This column carries a microscope's focus axis. Datum: front face, mid-width, at the foot; x right, y back, z up.

- Tray below: M6 at x ±36, y 18 and 88; dowels at y 13 and 93.
- Two fixed roller ways in front: x 12 to 24 each side, z 117 to 407, M3 at x ±16.5, z 147.7, 223.9, 300.1 and 376.3. Moving ways run outside, 1 mm off the front.
- Two bearing blocks inside, 70 wide, 68 deep: M5 at x ±28, dowels at ±16, z 163 and 402.
- Nut arm, 14 wide, through the front: z 183 to 365.
- NEMA 23 motor on top: y 54, z 458.
- Scale at x 50: M4 at y 29, z 149 and 413.
- Stop box at x -50, y 32, z 70, on M4 screws at z 46 and 94; M16 socket at y 87, z 48.
- Camera lead's clip at x -50: M3 at y 85, z 248.
- Two limit sensors inside, on the front wall: M3 at x 28, z 183 and 201, 347 and 365.
- Cover behind: M3 at x ±45, z 30, 165, 300 and 435.

The 15 kg head hangs 132 mm ahead, and the screw pushes with 565 N, or 840 N at its peak. Build 12 a year.

Ways, screw and motor have to stay in line, so I mill their seats into one block of 6061-T6, 100 mm wide and 458 high, and anodise it. At 12 a year a casting pattern wouldn't pay.

The block is hollowed from behind, 80 mm wide, which leaves 5 mm beside the bearing blocks. The side walls are 10 mm, the front 12, the foot 20 and the roof 10. The foot holds M6 threads 13 mm deep.

A rib 24 mm wide stands 3 mm proud of the front. Both fixed ways bear against its edges, which makes them parallel. Outside them, 3 mm reliefs give the moving ways 4 mm of room. The wall there is still 9 mm thick, or 11 turns of M5 for the bearing blocks.

The arm's slot is 17 mm wide, 1.5 more than the arm on each side, and closed at both ends. The head tilts the column with 15 x 9.81 x 0.132 = 19 N m; the rear foot screws, 88 mm from the front edge, take 220 N. If the screw drives the head down onto something hard, it lifts the column with its peak of 840 N, 238 mm ahead of the rear edge. That is 200 N m, and the front foot screws, 88 mm from that edge, take 2270 N, or 1135 N each. An M6 clamps with about 9 kN, so the foot stays shut.

CAD program (build123d, mm):

```python
"""Column. x counts from mid-width, y and z from the machine's origin: the brief's datum lies at x 0, y 137, z 1020."""

import math
from functools import cache
from build123d import *

UP, DOWN, RIGHT, LEFT, BACK, FRONT = (0, 0, 1), (0, 0, -1), (1, 0, 0), (-1, 0, 0), (0, 1, 0), (0, -1, 0)
CUT = Mode.SUBTRACT


def about(half, middle=0):
    return (middle - half, middle + half)


def row(first, pitch, count):
    return tuple(first + k * pitch for k in range(count))


def spread(pitch, count):
    return row(-pitch * (count - 1) / 2, pitch, count)


def grid(xs, ys, zs):
    """Every point with one of these x, y and z."""
    xs, ys, zs = (v if isinstance(v, tuple) else (v,) for v in (xs, ys, zs))
    return [(x, y, z) for x in xs for y in ys for z in zs]


QUARTER, QUARTER_PITCH = 6.35, 1.27  # 1/4-20 UNC
PITCH = {2: 0.4, 3: 0.5, 4: 0.7, 5: 0.8, 6: 1, 8: 1.25, 12: 1.75, QUARTER: QUARTER_PITCH}
CLEAR = {3: 3.4, 4: 4.5, 5: 5.5, 6: 6.6, QUARTER: 7, 8: 9}
TAP_DRILL, POINT = {3: 2.5, 4: 3.3, 5: 4.2, 6: 5, 8: 6.8, 12: 10.2}, math.tan(math.radians(31)) / 2  # a drill's point, in diameters
DOWEL_L = 16
DOWEL_TIGHT = 4.98
LEAD_IN = 0.8
STAND_TOP = 710
RAIL_H = 50
RAIL_LOW = STAND_TOP - RAIL_H
TABLE_TOP = 780
GRID = 25.4
STAGE_H = 78
SUPPORT_SEAT = 19
MOTOR_HOLES = about(47.14 / 2)
MOTOR_PILOT = 38.1
LIMIT_SCREWS = about(9)
PLATE_T = 12
DECK = TABLE_TOP + PLATE_T
ADAPTER_T = 10
BEAM_LOW = DECK + STAGE_H + ADAPTER_T
BEAM_H = 38
X_DECK = BEAM_LOW + BEAM_H + PLATE_T
TRAY_LOW = X_DECK + STAGE_H
TRAY_TOP = TRAY_LOW + PLATE_T
Z_RANGE = (-55, 97)  # the nut arm's travel, down and up, from where Z_ARM_LOW puts it
COLUMN_W = 100
COLUMN_FRONT = 137
COLUMN_BACK = 243
COLUMN_TOP = 1478
COLUMN_ROOM, COLUMN_WALL = 40, COLUMN_FRONT + 12
STOP_SCREWS = about(24)
COLUMN_SCREWS, COVER_SCREWS = (about(36), (155, 225)), (about(45), row(1050, 135, 4))
COLUMN_DOWELS, COLUMN_FOOT, COLUMN_ROOF, COLUMN_CHAMFER, WAY_RELIEF, WAY_RIB = (0, (150, 230)), 20, 10, 2, 3, 3
COLUMN_STOP = Plane((-COLUMN_W / 2, 169, 1090), UP, LEFT)  # the stop box's seat
COLUMN_STOP_SCREWS = [COLUMN_STOP.from_local_coords((u, 0, COLUMN_ROOM - COLUMN_W / 2)) for u in STOP_SCREWS]
Z_SCREW_Y = 191
Z_SHOULDER = 1390
Z_SCREW_L = 220
Z_SHELF = Z_SHOULDER + 2
Z_BUMPER_L = 7
Z_ARM_H = 30
Z_ARM_W = 14
Z_ARM_LOW = Z_SHELF - Z_BUMPER_L - Z_RANGE[1] - Z_ARM_H
Z_ARM_MID = Z_ARM_LOW + Z_ARM_H / 2
Z_LIMIT_X = 28
Z_LIMITS = (Z_ARM_MID + Z_RANGE[0] - 6, Z_ARM_MID + Z_RANGE[1] + 6)
Z_BLOCK_TOP, Z_STOP = Z_SHOULDER - Z_SCREW_L, Z_ARM_LOW + Z_RANGE[0] - Z_BUMPER_L
Z_SEAT = Z_SHOULDER + SUPPORT_SEAT
Z_BLOCK_SCREWS, Z_BLOCK_DOWELS, Z_BLOCK_ROWS = about(28), about(16), (Z_BLOCK_TOP + 13, Z_SEAT + 13)
COLUMN_SOCKET = Plane((-COLUMN_W / 2, 224, 1068), BACK, LEFT)
SLIDE_ZS = (1137, 1427)
WAY_X = 24.5
WAY_W = 12
WAY_HOLE = 8
WAY_Z = sum(SLIDE_ZS) / 2
WAY_HOLES = spread(3 * GRID, 4)
WAY_SCREWS = tuple(WAY_Z + z for z in WAY_HOLES)
WAY_INNER = WAY_X - 0.5 - WAY_W
WAY_KEY_D = 7
WAY_KEYS = about(3 * GRID, WAY_Z)
Z_SCALE_SCREWS = (166, (1169, 1433))
CONSOLE_X = -855
ROUND_SOCKETS = {8: (11, 8, 8, 0.5), 12: (19, 12, 16, 1.5)}  # M8 and M12: collar, height, panel thread, its pitch
CLIP_REACH = 9
CAMERA_LOOP_YS = (118, 231)
CAMERA_LOOP_ZS = (1247, 1268)
CLIPS = {  # x along the cable, z out of the seat
    "tray": ("Cable clip", Plane((8, 348, TRAY_TOP), LEFT, UP)),
    "shelf": ("Cable clip", Plane((CONSOLE_X, -235, RAIL_LOW), BACK, UP)),
    **{name: ("Camera lead clip", Plane((-COLUMN_W / 2, y, z), DOWN, LEFT)) for name, y, z in zip(("head", "column"), CAMERA_LOOP_YS, CAMERA_LOOP_ZS)},
}


def block(xs, ys, zs, mode=Mode.ADD):
    """A box between these limits."""
    with Locations((min(xs), min(ys), min(zs))):
        Box(*(abs(b - a) for a, b in (xs, ys, zs)), align=Align.MIN, mode=mode)


def bosses(d, length, places, way=UP, mode=Mode.ADD):
    with Locations(*[Plane(p, z_dir=way) for p in places]):
        Cylinder(d / 2, length, align=(Align.CENTER, Align.CENTER, Align.MIN), mode=mode)


def holes(d, depth, places, way=DOWN):
    bosses(d, depth, places, way, CUT)


def cones(mouth, tip, depth, places, way):
    with Locations(*[Plane(p, z_dir=way) for p in places]):
        Cone(mouth / 2, tip / 2, depth, align=(Align.CENTER, Align.CENTER, Align.MIN), mode=CUT)


def drillings(d, depth, places, way=DOWN):
    """Blind holes that end in the drill's point."""
    holes(d, depth, places, way)
    cones(d, 0, POINT * d, [Vector(p) + Vector(way) * depth for p in places], way)


def taps(size, depth, places, way=DOWN, past=3):
    """Blind tapped holes, drilled `past` pitches deeper than their thread."""
    drillings(TAP_DRILL[size], depth + past * PITCH[size], places, way)
    holes(size, depth, places, way)


def dowel_holes(d, places, way=DOWN, depth=DOWEL_L / 2 + 1):
    """Blind reamed holes."""
    drillings(round(d - 0.2, 1), depth + 1, places, way)
    holes(d, depth, places, way)


def seats(d, depth, places, way=DOWN):
    """Bores with a lead-in."""
    holes(d, depth, places, way)
    cones(d + 2 * LEAD_IN, d, LEAD_IN, places, way)


def pad(plane, us, vs, radius, amount, mode=Mode.ADD):
    """A rectangle with round corners, extruded from the plane."""
    with BuildSketch(plane) as outline:
        with Locations((sum(us) / 2, sum(vs) / 2)):
            RectangleRounded(us[1] - us[0], vs[1] - vs[0], radius)
    extrude(outline.sketch, amount, dir=plane.z_dir, mode=mode)


def pocket(plane, us, vs, radius, amount):
    pad(plane, us, vs, radius, amount, CUT)


def clip_screw(name):
    return CLIPS[name][1].from_local_coords((0, CLIP_REACH, 0))


def facing(y):
    """Sketch plane of x and z; extrudes to the front."""
    return Plane.XZ.offset(-y)


@cache
def make_column():
    wall = COLUMN_WALL - COLUMN_FRONT
    with BuildPart() as column:
        block(about(COLUMN_W / 2), (COLUMN_FRONT, COLUMN_BACK), (TRAY_TOP, COLUMN_TOP))
        chamfer(column.edges().filter_by(Axis.Z).group_by(Axis.Y)[0], COLUMN_CHAMFER)
        block(about(WAY_INNER), (COLUMN_FRONT - WAY_RIB, COLUMN_FRONT), (TRAY_TOP, COLUMN_TOP))  # the fixed ways bear on this rib
        for x in about(WAY_X + 0.5 + WAY_W / 2):  # relief under the moving ways
            block(about(WAY_W / 2 + 0.5, x), (COLUMN_FRONT, COLUMN_FRONT + WAY_RELIEF), (TRAY_TOP, COLUMN_TOP), CUT)
        pocket(facing(COLUMN_BACK), about(COLUMN_ROOM), (TRAY_TOP + COLUMN_FOOT, COLUMN_TOP - COLUMN_ROOF), 12, COLUMN_BACK - COLUMN_WALL)  # room for the drive
        pocket(facing(COLUMN_WALL), about(Z_ARM_W / 2 + 1.5), (Z_STOP - 6, Z_SHELF), 6, wall + WAY_RIB)
        holes(WAY_KEY_D, wall, grid(-WAY_X - WAY_HOLE, COLUMN_WALL, WAY_KEYS), FRONT)  # with the head 38 up or down, a key reaches the left moving way's screws
        holes(CLEAR[4], COLUMN_W / 2 - COLUMN_ROOM, COLUMN_STOP_SCREWS, LEFT)
        holes(ROUND_SOCKETS[12][2] + 0.5, COLUMN_W / 2 - COLUMN_ROOM, [COLUMN_SOCKET.origin], RIGHT)
        holes(3, COLUMN_W / 2 - COLUMN_ROOM, [clip_screw("column")], RIGHT)
        seats(MOTOR_PILOT + 0.1, COLUMN_ROOF, grid(0, Z_SCREW_Y, COLUMN_TOP))
        holes(4, COLUMN_ROOF, [(x, Z_SCREW_Y + y, COLUMN_TOP) for x in MOTOR_HOLES for y in MOTOR_HOLES])
        taps(6, 13, grid(*COLUMN_SCREWS, TRAY_TOP), UP)
        dowel_holes(DOWEL_TIGHT, grid(*COLUMN_DOWELS, TRAY_TOP), UP)
        taps(3, 7, grid(about(WAY_X - WAY_HOLE), COLUMN_FRONT, WAY_SCREWS), BACK)
        taps(3, 8, grid(COVER_SCREWS[0], COLUMN_BACK, COVER_SCREWS[1]), FRONT)
        holes(5, wall, grid(Z_BLOCK_SCREWS, COLUMN_WALL, Z_BLOCK_ROWS), FRONT)
        holes(DOWEL_TIGHT, wall, grid(Z_BLOCK_DOWELS, COLUMN_WALL, Z_BLOCK_ROWS), FRONT)
        holes(3, wall, [(Z_LIMIT_X, COLUMN_WALL, z + d) for z in Z_LIMITS for d in LIMIT_SCREWS], FRONT)
        holes(4, COLUMN_W / 2 - COLUMN_ROOM, grid(COLUMN_W / 2, *Z_SCALE_SCREWS), LEFT)
    return column.part


result = make_column()
```
